Two 6004 ball bearings (20 × 42 × 12) carry a drive wheel's axle. This part sits on the axle between their inner rings.

- Axle journal: 20 mm.
- Inner rings: 27 mm outside diameter, with a 0.3 mm edge break at the bore. The seals begin just outside them.
- The outer rings bear on a rib in the housing, 10 mm wide with a 37 mm bore. The inner rings must stand equally far apart.
- An M8 screw in the axle's end clamps wheel, bearings and this part against a collar, with up to 10 kN.
- It turns with the axle at 60 rpm, in a dry, closed housing.
- 40 a year.

Its length decides whether the bearings run free. At 10 mm it equals the housing's rib only in name, and it must never come out the shorter of the two. The wheel screw would then draw the inner rings together and load the balls sideways, with up to 10 kN, where a 6004 is rated for 5 kN at rest. So measure the rib, and make the spacer 0.02 to 0.05 mm longer, zinc included. Press the second bearing in by both its rings until it meets the spacer; the screw then clamps the inner rings and leaves the balls free.

The outside is 25 mm. That stays within the 27 mm inner ring, so it can't rub on a seal, and leaves 6 mm all round to the housing. The bore is 20.2 mm, a free slide over the journal, since the axle needs no guiding here.

What remains is a 2.4 mm wall. Less the rings' edge break it bears on about 158 mm², so 10 kN presses it with some 63 MPa, which is light work for steel. Free-cutting bar suits a plain ring that is turned, bored and parted off in one chucking, then faced square and to length on the parted side. Zinc keeps it from rusting.

The part in build123d (millimetres):

```python
"""Axle spacer."""

import functools
from build123d import *

B6004 = (20, 42, 12, 27)
BEARING_GAP = 10
SUB = Mode.SUBTRACT
LOW = (Align.CENTER, Align.CENTER, Align.MIN)
Z = Vector(0, 0, 1)


def rod(start, way, d, length, mode=Mode.ADD):
    """Adds a round boss to the piece that is being built."""
    with Locations(Plane(origin=start, z_dir=way)):
        Cylinder(d / 2, length, align=LOW, mode=mode)


def bore(start, way, d, length):
    """Cuts a round hole."""
    rod(start, way, d, length, SUB)


def sleeve(d, bore_d, length):
    with BuildPart() as p:
        Cylinder(d / 2, length, align=LOW)
        bore((0, 0, 0), Z, bore_d, length)
    return p.part


AXLE_SPACER = (25, B6004[0] + 0.2, BEARING_GAP)


@functools.cache
def make_axle_spacer():
    return sleeve(*AXLE_SPACER)


result = make_axle_spacer()
```
